- Carries the frame-side end of a paint roller sleeve and turns with it on a fixed axle.
- Datum: the plane where the sleeve's end must stop; distances run toward mid-roller.
- Sleeve: 38.1 mm bore (±0.1 mm), pushed on from the far end.
- Axle: 8 mm, chrome plated.
- Thrust washer, 16 x 1.6 mm: bears on this part at 5.5 mm, from the frame side. Behind it the axle has ears 11 mm across, which reach 0.55 mm beyond the datum.
- Five spring wires, 2.7 mm: on a 13.2 mm radius, 72° apart, tips at 0.5 mm. They run straight to 10.5 mm, then lean outward at 8°. They must neither turn nor pull loose in use.
- Frame bend: starts 8.5 mm outside the datum.
- Loads: up to 50 N radial and 50 N end thrust.
- No grease; paint and rinsing.
- Yearly need: 100,000.

With no grease and only 50 N, a plain polypropylene hub on chrome will do, so the whole cap is one moulding. The hub is 15 mm long; its bore is 8.25 mm at the washer and opens with draft toward mid-roller.

The skirt grows from 37.2 to 37.7 mm at the sleeve's stop. That centres a 38.1 mm bore within 0.2 mm. A 41.5 mm flange stands 1.7 mm above the bore to stop the sleeve, and is 3.5 mm thick.

Each wire gets a blind socket 19 mm deep, narrowing to 2.6 mm, so the last part grips by 0.1 mm and the floor sets the wire's position. A radial slot, 9 mm deep, tightens on the leaning part and stops the wire from turning.

A 20 mm recess houses the washer and ears. Walls are about 2 mm, and 1.1 mm ribs tie hub and sockets together. The solid ties from the sockets to the skirt are thicker, up to 4.3 mm: they set the cooling time and may sink the skirt a little, under the sleeve.

The part in CadQuery (millimetres):

```python
"""Inboard cap.

z = 0 is the open face, toward mid-roller, and z runs toward the frame.
The brief's datum, where the sleeve stops, is at z = 19.5.
"""

from math import radians, tan
import cadquery as cq

DRAFT, PIN_DRAFT = 0.7, 0.55
PRESS = 0.1  # interference of the wires in their sockets
SLEEVE_BORE, SEAT_PLAY = 38.1, 0.4
FLANGE_D, FLANGE_T = 41.5, 3.5
INBOARD_L = 19.5
WALL, RIB, RING_D, EDGE_R, HUB_PROUD = 2, 1.1, 23, 0.6, 1
WEB_Z = 12
ROOT_R = 0.4
BEARING_D, HUB_D, RECESS_D = 8.25, 12.5, 20
WIRES, WIRE_D, SOCKET_R = 5, 2.7, 13.2
RAMP_ANGLE = 8
SOCKET_DEPTH, SOCKET_LAND, BOSS_D = 19, 2.5, 5.2
SLOT_DEPTH = 9  # the wire's leaning part wedges in a radial slot, which keeps it pointing outward
SLOPE, PIN_SLOPE = tan(radians(DRAFT)), tan(radians(PIN_DRAFT))
SEAT_D, SOCKET_D = SLEEVE_BORE - SEAT_PLAY, WIRE_D - PRESS
RAMP = radians(RAMP_ANGLE)

# Skirt, cross wall, bearing hub and a ribbed ring of wire sockets; the open face lies on z = 0
skirt, length, deck = SEAT_D / 2 - SLOPE * INBOARD_L, INBOARD_L + FLANGE_T, SOCKET_DEPTH
hub, ring = HUB_D / 2, RING_D / 2
inside, floor, dish = skirt + SLOPE * deck - WALL, WEB_Z + WALL, deck + WALL
lean, deep_lean = SLOPE * WEB_Z, SLOPE * deck
socket, lead = SOCKET_D / 2, SOCKET_DEPTH - SOCKET_LAND
rim = FLANGE_D / 2 - SLOPE * FLANGE_T

section = (
    cq.Sketch()
    .polygon([
        (0, -HUB_PROUD), (hub - lean, -HUB_PROUD), (hub, WEB_Z),
        (ring - RIB / 2 - lean, WEB_Z), (ring - RIB / 2, 0), (ring + RIB / 2, 0),
        (ring + RIB / 2 + deep_lean, deck), (inside, deck), (inside + deep_lean, 0),
        (skirt, 0), (SEAT_D / 2, INBOARD_L), (FLANGE_D / 2, INBOARD_L), (rim, length),
        (inside + SLOPE * (length - dish), length), (inside, dish), (0, dish),
        (0, -HUB_PROUD),
    ])
    .vertices(cq.selectors.BoxSelector((1, 1, -1), (skirt - 0.5, length - 1, 1)))
    .fillet(ROOT_R)
    .reset()
    .vertices(cq.selectors.NearestToPointSelector((skirt, 0, 0)))
    .fillet(EDGE_R)
    .reset()
    .vertices(cq.selectors.NearestToPointSelector((rim, length, 0)))
    .fillet(EDGE_R)
    .reset()
)
cap = cq.Workplane("XZ").placeSketch(section).revolve(360, (0, 0, 0), (0, 1, 0))

# Socket bosses, each tied to the skirt and by a rib to the hub
boss = (
    cq.Workplane("XY")
    .moveTo(SOCKET_R, -BOSS_D / 2)
    .lineTo(inside + WALL / 4, -BOSS_D / 2)
    .lineTo(inside + WALL / 4, BOSS_D / 2)
    .lineTo(SOCKET_R, BOSS_D / 2)
    .threePointArc((SOCKET_R - BOSS_D / 2, 0), (SOCKET_R, -BOSS_D / 2))
    .close()
    .extrude(deck, taper=-DRAFT)
)
rib_l = SOCKET_R - hub + WALL / 2
rib = (
    cq.Workplane("XY")
    .moveTo(SOCKET_R - rib_l / 2, 0)
    .rect(rib_l, RIB)
    .extrude(deck, taper=-DRAFT)
)
boss = boss.union(rib)
for i in range(WIRES):
    cap = cap.union(boss.rotate((0, 0, 0), (0, 0, 1), i * 360 / WIRES))

# Recess for the washer
recess = (
    cq.Workplane("XY", origin=(0, 0, floor))
    .circle(RECESS_D / 2)
    .extrude(dish - floor, taper=-DRAFT)
    .faces("<Z")
    .edges()
    .fillet(ROOT_R)
)
cap = cap.cut(recess)

# The bearing is closest at the washer; sockets and slots tighten toward their floors
bore_l = floor + HUB_PROUD
bore = cq.Solid.makeCone(
    BEARING_D / 2 + PIN_SLOPE * bore_l, BEARING_D / 2, bore_l, cq.Vector(0, 0, -HUB_PROUD)
)
cap = cap.cut(cq.Workplane(obj=bore))

wire_socket = (
    cq.Workplane("XZ")
    .polyline([
        (0, 0), (socket + PIN_SLOPE * lead, 0), (socket, lead),
        (socket, SOCKET_DEPTH), (0, SOCKET_DEPTH),
    ])
    .close()
    .revolve(360, (0, 0, 0), (0, 1, 0))
    .translate((SOCKET_R, 0, 0))
)
run = SLOT_DEPTH * tan(RAMP)
slot = (
    cq.Workplane("XY")
    .slot2D(run + WIRE_D, WIRE_D)
    .extrude(SLOT_DEPTH, taper=PIN_DRAFT)
    .translate((SOCKET_R + run / 2, 0, 0))
)
for i in range(WIRES):
    angle = i * 360 / WIRES
    cap = cap.cut(wire_socket.rotate((0, 0, 0), (0, 0, 1), angle))
    cap = cap.cut(slot.rotate((0, 0, 0), (0, 0, 1), angle))

result = cap
```
